A small flying test vehicle carries a lithium battery on a flat deck beside its air intake, and this part holds it. Take a point on the deck as zero, with x outward and z up. The deck is 6 mm thick and has two 4.5 mm holes, at x = -6 and x = 9. The battery measures 21 x 76 x 140 mm, weighs 415 g and stands on its 21 x 76 mm end about 36 mm up, leaning 10° outward. It swells a little in thickness with age. A 14 mm strap goes round it 94 mm above its foot. A similar battery, 28 mm thick, must not fit. Hard landings press the battery down with about 75 N, and its cells may reach 60 °C. Keep everything outward of x = -30 for the air. Two are needed a year.

At two a year I print it, in ASA, which stays stiff at the battery's 60 °C. The shape is a bowl on a 28 x 20 mm stem, printed standing on the stem with supports under the bowl.

The slot is 23 x 78 mm. That leaves 1 mm at each side and 2 mm in front for swelling, while a 28 mm battery can't enter. Ribs inside the 1.8 mm shell bound the slot, so the outside can flare without a thick wall.

The strap needs something firm to pull against, so a tongue 56 mm wide and 2.4 mm thick rises 114 mm behind the battery. A 2 mm lip above the strap keeps it from riding off. The rim falls outward at 30°, which leaves the battery's front easy to grip.

Two holes in the stem's foot take M4 heat-set inserts, so the screws come up through the deck.

CAD program (FreeCAD, mm):

```python
"""Slim cradle for a pack of three cells. Its ribs bound a slot that a four-cell pack, 28 thick, can't enter."""

import FreeCAD as App
import Part
from FreeCAD import Vector

THIN, WALL = 1.8, 2.4  # printed walls, light and loaded
SLIP = 0.3  # play of printed pockets
CRADLE_LEAN, PACK_SEAT = 10, 36
CRADLE_ROWS = ((24, -18, 19, 29, 11), (36, -23, 25, 44, 14), (58, -24, 32, 50, 24), (97, -24, 42, 51, 28), (138, -24, 52, 51, 30))  # height, back, front, half width, front corner
CRADLE_BACK_CORNER, CRADLE_FLOOR = 6, 6
CRADLE_RIM_Z, CRADLE_RIM_SLOPE = 136, 30  # at the back; the rim falls outward
STEM = (-12, 16, 20)  # back, front, width
STEM_XS, STEM_INSERT_L = (-6, 9), 8  # inserts
TONGUE_W, TONGUE_H, TONGUE_LIP, RIB_Y = 56, 114, 2, 18  # back rest and its ribs
CELL_T = 7
PACK_W = 76
PACK_CORNER = 4
MIDDLE_CELLS = 3
PACK_BACK = -15  # the face that lies on the back rest
PACK_PLAY = 1  # a side, and twice that in front, where the cells swell
STRAP_W = 14
PACK_STRAP_Z = 94


def rounded_wire(back, front, half, front_corner, back_corner, z=0):
    """A level rectangle with rounded corners, from back to front along x and half to each side."""
    up = Vector(0, 0, 1)
    b, f = back_corner, front_corner
    arcs = [
        Part.makeCircle(b, Vector(back + b, -half + b, z), up, 180, 270),
        Part.makeCircle(f, Vector(front - f, -half + f, z), up, 270, 360),
        Part.makeCircle(f, Vector(front - f, half - f, z), up, 0, 90),
        Part.makeCircle(b, Vector(back + b, half - b, z), up, 90, 180),
    ]
    edges = []
    for arc, following in zip(arcs, arcs[1:] + arcs[:1]):
        edges += [Part.makeLine(arc.Vertexes[-1].Point, following.Vertexes[0].Point), following]
    return Part.Wire(edges)


def centred_box(length, width, height, z=0):
    """A box centred in x and y, with its foot at z."""
    return Part.makeBox(length, width, height, Vector(-length / 2, -width / 2, z))


def cradle_body(wall):
    """The cradle's bowl, or with a wall the room inside it."""
    sections = []
    for k, (z, back, front, half, corner) in enumerate(CRADLE_ROWS):
        lift = wall * (k in (0, len(CRADLE_ROWS) - 1))
        sections.append(rounded_wire(back + wall, front - wall, half - wall, corner - wall, CRADLE_BACK_CORNER - wall, z + lift))
    return Part.makeLoft(sections, True, False, False, 8)


def pack_place(cells):
    """The middle of a pack's foot, in its cradle."""
    lean = App.Placement(Vector(0, 0, PACK_SEAT), App.Rotation(Vector(0, 1, 0), CRADLE_LEAN))
    return lean * App.Placement(Vector(PACK_BACK + cells * CELL_T / 2, 0, 0), App.Rotation())


cells = MIDDLE_CELLS

floor, back, top, seat = CRADLE_ROWS[0][0], CRADLE_ROWS[-1][1], CRADLE_ROWS[-1][0], pack_place(cells)
reach = 4 * CRADLE_ROWS[-1][3]
tongue = seat * App.Placement(Vector(-(cells * CELL_T + WALL) / 2, 0, 0), App.Rotation())

room = cradle_body(THIN).cut(centred_box(reach, reach, floor + CRADLE_FLOOR))
for y in (-RIB_Y, RIB_Y):  # ribs that seat and guide the pack
    room = room.cut(centred_box(reach, THIN, 2 * top).translated(Vector(0, y, 0)))
room = room.cut(centred_box(THIN, reach, 2 * top, -top).transformed(seat.toMatrix()))
room = room.cut(centred_box(WALL, TONGUE_W, 2 * top, -top).transformed(tongue.toMatrix()))

cradle = cradle_body(0).cut(room)
rim = App.Placement(Vector(back, 0, CRADLE_RIM_Z), App.Rotation(Vector(0, 1, 0), CRADLE_RIM_SLOPE))
cradle = cradle.cut(centred_box(2 * reach, 2 * reach, reach).transformed(rim.toMatrix()))

pack = rounded_wire(-cells * CELL_T / 2 - SLIP / 2, cells * CELL_T / 2 + 2 * PACK_PLAY, PACK_W / 2 + PACK_PLAY, PACK_CORNER, PACK_CORNER)
pack = Part.Face(pack).extrude(Vector(0, 0, 2 * top))
cradle = cradle.cut(pack.transformed(seat.toMatrix()))

# the strap draws the pack against this tongue, and its lip keeps the strap on
t, neck = WALL / 2, PACK_STRAP_Z + STRAP_W + 1
points = [(t, 0), (t, TONGUE_H), (-t - TONGUE_LIP, TONGUE_H), (-t - TONGUE_LIP, neck + TONGUE_LIP), (-t, neck), (-t, 0)]
outline = Part.makePolygon([Vector(x, -TONGUE_W / 2, z) for x, z in points + points[:1]])
back_rest = Part.Face(outline).extrude(Vector(0, TONGUE_W, 0)).transformed(tongue.toMatrix())

stem = rounded_wire(STEM[0], STEM[1], STEM[2] / 2, STEM[2] / 4, STEM[2] / 4)
stem = Part.Face(stem).extrude(Vector(0, 0, floor + WALL / 2))
cradle = cradle.fuse(back_rest).fuse(stem).removeSplitter()

for x in STEM_XS:
    cradle = cradle.cut(Part.makeCylinder((4 + 1) / 2, 1.5 * STEM_INSERT_L, Vector(x, 0, 0)))

result = cradle
Part.show(result)
```
